Each server drive bay has an open mouth that leaks radio noise, and the drive in its plastic carrier has no earth. One part should cure both.

From the middle of the bay's mouth, y rearward:

- bay 18 mm wide and 74 mm high; steel at top and bottom, and steel or the next bay's identical part at the sides
- space for it between the carrier's front wall at y = 5 and the drive's front at y = 11
- drive's side faces at x = -6.7 and 8.3, the first with M3 screws at y = 20.85, z = ±30.86; a 0.15 mm recess beside it reaches y = 26.5 and z = ±34.5
- the carrier's side wall is open between z = -24 and 24
- the carrier can shift 0.25 mm to each side, and 0.3 mm up or down
- in the two outer bays a screw collar hangs from the roof down to z = 35.9, within x = 0.5 to 5.5 and y = 16 to 20
- cooling air passes through
- slides in and out with the drive
- 12,000 a year

Contact must survive sliding, so the part is one piece of 0.15 mm stainless spring steel 301, blanked in a die and formed on a multi-slide.

A plate at y = 6.5 closes the mouth. It has 25 holes of 3.8 mm, small enough to hold back noise and about 280 mm² in all for air.

Six fingers lean rearward from its edges: two on each side, one at top and one at bottom. Their bent-in tips ride over edges both ways. The side fingers reach through the carrier's open wall to the bay's boundary, where they meet steel or the next part's fingers.

Two tabs run back to y = 26 beside the drive. The drive's own front screws pass through them, which earths the drive with no extra fastener. At 0.15 mm they fill the recess exactly.

The carrier's play sets how far the fingers reach. If they reached only 0.07 mm past the bay at the sides and 0.14 mm at top and bottom, the top one would hang 0.16 mm clear of the roof when the carrier rests on the bay's floor. A side finger could stand nearly 0.2 mm clear of steel, and 0.36 mm clear of the next part's finger when both carriers shift apart.

So the top and bottom fingers have their crests at z = ±37.5 and reach 0.49 mm past the bay. At the end of the play they still press by 0.49 - 0.3 = 0.19 mm. The left fingers have their crests at x = -9.7 and reach 0.75 mm past the boundary. They still press by 0.75 - 0.25 = 0.5 mm on steel, and by 0.75 + 0.07 - 0.5 = 0.32 mm on the next part's right fingers. Their tips lie at x = -8.5, which clears the steel's front edge by 0.18 mm when the carrier goes in shifted towards it.

The right fingers have no room to reach further, as the drive is close behind them. Alone they could still stand nearly 0.2 mm clear of steel, but the left fingers push the carrier to the right, so that they touch. Contact with the carrier at the end of its play still has to be tested.

Between the fingers, the plate's edges stay open. The longest slots run round the left corners, from a side finger to the top or bottom one. With side fingers that end at z = ±16 and a top finger only 3 mm wide, they would be about 34 mm long. So the side fingers run out to z = ±22, and the top and bottom ones to x = 0, beside the carrier's rails. The tips of these two end at y = 15.5, at z = ±36.4, as a longer top one would run against the screw collars in the outer bays. That still leaves slots of 15 + 9 = 24 mm, which let out far more noise than the holes, so the noise has to be measured with the drives in place.

CAD program (CadQuery, mm):

```python
"""Shield. Closes the bay's mouth with fingers on all four sides, and earths the drive by its front screws."""

from math import copysign, cos, radians
import cadquery as cq

BAY_PITCH = 18
BAY_H = 74
DRIVE_L = 100.45
DRIVE_Y = 11
DRIVE_HOLES = [(DRIVE_Y + DRIVE_L - y, s * 61.72 / 2) for y in (14, 90.6) for s in (-1, 1)]
CARRIER_W = 17.4
CARRIER_WALL = 2
SHIELD_T, SHIELD_Y, SHIELD_END = 0.15, 6.5, 26
SIDES = (-1, 1)


def bent(plane, middle, span, t, r):
    """A bent strip: its middle line, drawn on the plane and turning one way only, runs over the span."""
    low, high = sorted(span)
    points = [cq.Vector(*p) for p in middle]
    ways = [(b - a).normalized() for a, b in zip(points, points[1:])]
    turn = copysign(1, ways[0].cross(ways[1]).z)
    normals = [cq.Vector(w.y * turn, -w.x * turn) for w in ways]  # towards the outside of the bends

    bends = []
    for corner, n1, n2 in zip(points[1:-1], normals, normals[1:]):
        m = (n1 + n2).normalized()
        bends.append((corner - m * ((r + t / 2) / m.dot(n1)), n1, m, n2))

    start, end = normals[0] * (t / 2), normals[-1] * (t / 2)
    outer, inner = r + t, r
    p = points[0] + start
    section = cq.Workplane(plane).workplane(offset=low).moveTo(p.x, p.y)
    for c, n1, m, n2 in bends:
        p = c + n1 * outer
        section = section.lineTo(p.x, p.y).threePointArc(c + m * outer, c + n2 * outer)
    for p in (points[-1] + end, points[-1] - end):
        section = section.lineTo(p.x, p.y)
    for c, n1, m, n2 in reversed(bends):
        p = c + n2 * inner
        section = section.lineTo(p.x, p.y).threePointArc(c + m * inner, c + n1 * inner)
    p = points[0] - start
    return section.lineTo(p.x, p.y).close().extrude(high - low)


def honeycomb(columns, rows, pitch):
    """Middles of the cells, in upright columns about the origin."""
    return [(i * pitch * cos(radians(30)), (j + i % 2 / 2) * pitch) for i in range(-columns, columns + 1) for j in range(-rows, rows + 1 - i % 2)]


def finger(start, crest, rise, fall, length):
    """The middle line of a spring finger, which rises to its crest and falls to its tip."""
    return [(start, y), (crest - rise, y), (crest, y + 8), (crest - fall, y + length)]


DRIVE_X = -CARRIER_W / 2 + CARRIER_WALL

y, tab, t, r = SHIELD_Y, DRIVE_X - SHIELD_T / 2, SHIELD_T, 4 * SHIELD_T

shield = (
    cq.Workplane(origin=(-7.5, y - t / 2, -22))
    .box(15, t, 44, centered=False)
    .union(cq.Workplane(origin=(-5.8, y - t / 2, -34)).box(13.3, t, 68, centered=False))
)
for s in SIDES:
    shield = shield.union(bent("XY", [(-5.8, y), (tab, y), (tab, SHIELD_END)], (s * 26, s * 34), t, r))
    end_finger = [(v, s * u) for u, v in finger(34, BAY_H / 2 + 0.5, 2.2, 1.1, 9)]  # ends before the roof's screw collars
    shield = shield.union(bent("YZ", end_finger, (0, 7.5), t, r))
    reach, rise, fall = (0.7, 1.3, 1.2) if s < 0 else (0, 0.6, 0.3)  # the drive is close behind the right fingers
    side_finger = [(s * u, v) for u, v in finger(7.5, BAY_PITCH / 2 + reach, rise, fall, 11)]
    for k in SIDES:
        shield = shield.union(bent("XY", side_finger, (k * 6, k * 22), t, r))

vents = (
    cq.Workplane("XZ", origin=(0, y + t, 0))
    .pushPoints(honeycomb(1, 4, 4.9))
    .circle(3.8 / 2)
    .extrude(2 * t)
)
screws = (
    cq.Workplane("YZ", origin=(DRIVE_X, 0, 0))
    .pushPoints(DRIVE_HOLES[2:])
    .circle(3.3 / 2)
    .extrude(t, both=True)
)

result = shield.cut(vents).cut(screws)
```
